One focus knob has to move both sides of a camera's carriage together, through this shaft. Measured from its middle, it runs in reamed 4 mm holes in two brass plates, 1.5 mm thick, whose inner faces lie 86.5 mm to each side. Two pinions of 9.5 mm pitch diameter have hubs 8 mm across, centred 65 mm out on each side and bored to suit. The knob's hub, also 8 mm across, lies from 88.6 to 94.6 mm on the right, and its bore is 10 mm deep. On the left, a 3 mm spacer with a 4.2 mm bore and an M4 lock nut 9.5 mm high follow the plate. A push on the locked carriage puts 95 N mm on the shaft. It is used outdoors, and 200 are made a year.

Twist matters more than strength here, because it lets one side of the carriage lag. I use 5 mm brass bar. If half the load, 48 N mm, passes along the 130 mm between the pinions, the shaft twists 48 x 130 / (37,000 x 61) = 0.003 rad, or 0.013 mm at the teeth.

The bright bar needs no turning over its length. Only the ends are turned, to 3.96 mm, which runs freely in the 4 mm holes. The shoulders are 172.9 mm apart, so the shaft has 0.1 mm of end play between the plates.

On the right, the journal is 11 mm long and carries the knob. On the left, an M4 thread starts 1 mm outside the plate and ends 101 mm from the middle, just past the lock nut.

Three 1.5 mm cross holes, at 65 mm on both sides and at 91.6 mm, take spring pins through the hubs. Pins cannot slip as set screws can, and they drive out for repair.

CAD program (CadQuery, mm):

```python
"""Shaft. Along z; the lock nut's M4 thread is at the lower end."""

import cadquery as cq

BRASS_T = 1.5
RAIL_X = 70
CARRIAGE_W = 173
SHAFT_D = 5
JOURNAL_D = 4
JOURNAL_L = 11
PINION_W = 4
HUB_L = 6
CROSS_PIN = 1.5
SPACER_L = 3
DRAG_GAP = 0.6
GUIDE_X = CARRIAGE_W / 2 + BRASS_T
SHOULDER_X = CARRIAGE_W / 2 - 0.05


def turned(*points):
    """A half section of (radius, z) corners, revolved."""
    return cq.Workplane("XZ").polyline(points).close().revolve(360, (0, 0, 0), (0, 1, 0))


KNOB_X = GUIDE_X + DRAG_GAP
CROSS_PINS = [RAIL_X - (PINION_W + HUB_L) / 2, (PINION_W + HUB_L) / 2 - RAIL_X, KNOB_X + HUB_L / 2]
LOCK_END = GUIDE_X + SPACER_L + 10

journal, body, end = JOURNAL_D / 2 - 0.02, SHAFT_D / 2, SHOULDER_X + JOURNAL_L
shaft = turned(
    (0, -LOCK_END), (1.5, -LOCK_END), (2, 0.5 - LOCK_END), (2, -GUIDE_X - 1),
    (journal, -GUIDE_X - 1), (journal, -SHOULDER_X), (body, -SHOULDER_X),
    (body, SHOULDER_X), (journal, SHOULDER_X), (journal, end - 0.3), (journal - 0.3, end), (0, end),
)
pin_holes = (
    cq.Workplane("YZ")
    .pushPoints([(0, z) for z in CROSS_PINS])
    .circle(CROSS_PIN / 2)
    .extrude(SHAFT_D, both=True)
)

result = shaft.cut(pin_holes)
```
